- Covers the wheels of an indoor serving robot and closes the gap between its body and the floor. 150 a year, dark red.
- Datum: robot's centre on the floor; x sideways, y backwards.
- The body is a 466 mm cylinder that rises from z = 200. The skirt is lowered over it from above.
- Drive wheels: 120 mm in diameter, axle at y = −25, z = 60, outer faces at x = ±256, screw heads on the axle to ±260.
- Front casters swivel about (±75, −195), rear ones about (±200, 120). Each sweeps a 63 mm radius at z = 38, where its 75 mm wheel reaches farthest; from z = 75 up to its top at z = 98 it stays within 40 mm of the swivel axis.
- Nut blocks are bonded inside the hem later.
- Keep at least 15 mm off the floor, and within 320 mm of the centre.
- Takes knocks from shoes and chair legs, and wet mops.

The rear casters decide the shape. They sweep out to 233 + 63 = 296 mm from the centre, while everything else fits inside about 272 mm. A round skirt big enough for them would be bulky all round. So the radius is about 278 mm at the hem and swells to 308 mm in a fender on each side, centred 22° behind the sideways axis.

At 150 a year, vacuum forming over a single plug suits a shell this large. ABS takes knocks and paint, and the wall is 2.8 mm. The lower sides lean in 5 mm over 80 mm of height, about 3.6°, so the skirt releases from the plug.

The crown is then routed to a 468 mm opening, which leaves 1 mm round the body. The fenders run up the body to about 345 mm, the rest to 250 mm. The hem is 20 mm off the floor.

CAD program (CadQuery, mm):

```python
"""Skirt."""

import math
import cadquery as cq

SKIRT_Z = 20
SKIRT_WALL = 2.8
SKIRT_GAP = 1
FENDER_AT = 22
SKIRT_ROWS = [(0, 279, 309, 29), (80, 274, 304, 29), (140, 270, 300, 29), (190, 261, 297, 28), (225, 248, 294, 27), (252, 233, 290, 26),
              (300, 200, 276, 24), (330, 178, 256, 22), (356, 158, 222, 20)]
BARREL_R = 233  # rolled from aluminium sheet


def smooth(rows, count):
    """Rows at even steps, on curves through the given ones that never overshoot them."""
    steps = [math.hypot(b[0] - a[0], max(abs(v - u) for u, v in zip(a[1:], b[1:]))) for a, b in zip(rows, rows[1:])]
    rates = [[(v - u) / h for u, v in zip(a, b)] for a, b, h in zip(rows, rows[1:], steps)]
    slopes = [rates[0], *([2 * p * q / (p + q) if p * q > 0 else 0 for p, q in zip(a, b)] for a, b in zip(rates, rates[1:])), rates[-1]]
    out = []
    for i in range(count):
        s, k = i * sum(steps) / (count - 1), 0
        while k < len(steps) - 1 and s > steps[k]:
            s, k = s - steps[k], k + 1
        t, h = s / steps[k], steps[k]
        out.append([(1 + 2 * t) * (1 - t) ** 2 * a + t * (1 - t) ** 2 * h * p + t * t * (3 - 2 * t) * b + t * t * (t - 1) * h * q
                    for a, b, p, q in zip(rows[k], rows[k + 1], slopes[k], slopes[k + 1])])
    return out


def hoop(points):
    edge = cq.Edge.makeSpline([cq.Vector(*p) for p in points], periodic=True, parameters=list(range(len(points) + 1)))
    return cq.Wire.assembleEdges([edge])


def skirt_body(wall=0.0):
    rows, count = smooth(SKIRT_ROWS, 18), 96

    def radius(row, a):
        _, plain, crest, width = row
        return plain + (crest - plain) * math.exp(-abs((math.degrees(math.asin(math.sin(a))) - FENDER_AT) / width) ** 5)

    hoops = []
    for k, row in enumerate(rows):
        low, high, points = rows[max(k - 1, 0)], rows[min(k + 1, len(rows) - 1)], []
        for a in (math.pi / 2 + 2 * math.pi * i / count for i in range(count)):
            r = radius(row, a)
            r -= wall * math.hypot(1, (radius(high, a) - radius(low, a)) / (high[0] - low[0]),
                                   (radius(row, a + 0.01) - radius(row, a - 0.01)) / (0.02 * r))
            points.append((r * math.cos(a), r * math.sin(a), row[0]))
        hoops.append(hoop(points))
    return cq.Workplane(obj=cq.Solid.makeLoft(hoops))


# the room around the barrel, from the skirt's lower edge up
around_barrel = (
    cq.Workplane("XY", origin=(0, 0, SKIRT_Z))
    .circle(400)
    .circle(BARREL_R + SKIRT_GAP)
    .extrude(400)
)

result = skirt_body().cut(skirt_body(SKIRT_WALL)).intersect(around_barrel)
```
